A home car charger shows its state by a ring of light round the socket, readable from 5 m. This part brings the light from the LEDs to the front. Depths are from the floor of the front shell's recess.

- Seat: a channel in that floor, 8.4 mm wide and 1.5 mm deep, on a 111 mm circle.
- Twelve slots pierce the channel, 3.5 mm wide and 27.5° long, centred every 30° from the horizontal. The shell's ribs between them carry the plug's load and must stay.
- Two panels, 2.5 mm thick, lie on the floor and leave a gap from 107.6 to 114.4 mm across. The inner one is permanent.
- 24 LEDs, every 15° from 7.5°, on the same circle. Their board is 10.5 mm behind the floor; leave 1.8 mm in front of it.
- Rain must not enter the slots.
- Outdoors, −25 to +45 °C, ten years.
- 20,000 a year.

Light must pass a shell that cannot be cut right round, because its ribs carry the plug. So the part is a closed ring in front and twelve separate light guides behind, injection moulded in one piece from diffusing polycarbonate.

- **Front band:** 3 mm wide and 114 mm across. It is unbroken, so it bridges the 3.4 mm gaps between the guides.
- **Guides:** each spans 26.5°, which leaves about 0.5 mm at each end of its slot, and takes two LEDs. They end 2 mm from the board. The LEDs are π × 111 / 24 = 14.5 mm apart, and 11 mm of diffusing plastic lies between guide end and face. Evenness is to be tested.
- **Flange:** 8 mm wide and 1.5 mm thick, bonded in the channel. It laps the slots by about 2.2 mm on each side to keep rain out, and the inner panel traps it.
- **Gate:** on the end of a guide, between two LEDs, so the visible face stays clean.

The model, in CadQuery:

```python
"""Light ring.

z points out of the front; the floor of the front shell's recess is at z = 27.5 (RECESS_Z), not at 0.
"""

from math import radians, tan
import cadquery as cq

DRAFT = 1
FACE_Z = 30
FASCIA_T = 2.5
RECESS_Z = FACE_Z - FASCIA_T
RING_R, RING_W = 55.5, 3
RING_FLANGE_W, RING_FLANGE_T, RING_ARCS, RING_ARC, RING_END_Z = 8, 1.5, 12, 26.5, 19


def band(radius, width, z0, z1, draft=DRAFT, arc=360):
    """A ring, or an arc of one about +x, that narrows from z0 to z1."""
    lean = abs(z1 - z0) * tan(radians(draft))
    ring = (
        cq.Workplane("XZ")
        .polyline([(radius - width / 2, z0), (radius + width / 2, z0), (radius + width / 2 - lean, z1), (radius - width / 2 + lean, z1)])
        .close()
        .revolve(360, (0, 0), (0, 1))
    )
    if arc < 360:
        reach = 2 * radius
        wedge = (
            cq.Workplane(cq.Plane(origin=(0, 0, z0), xDir=(1, 0, 0), normal=(0, 0, z1 - z0)))
            .polyline([(0, 0), (reach, -reach * tan(radians(arc / 2))), (reach, reach * tan(radians(arc / 2)))])
            .close()
            .extrude(abs(z1 - z0), taper=draft)
        )
        ring = ring.intersect(wedge)
    return ring


ring = band(RING_R, RING_W, RECESS_Z, FACE_Z).union(
    band(RING_R, RING_FLANGE_W, RECESS_Z, RECESS_Z - RING_FLANGE_T)
)

# light guides reach down to the LEDs
guide = band(RING_R, RING_W, RECESS_Z - RING_FLANGE_T, RING_END_Z, DRAFT, RING_ARC)
for i in range(RING_ARCS):
    ring = ring.union(guide.rotate((0, 0, 0), (0, 0, 1), i * 360 / RING_ARCS))

result = ring
```
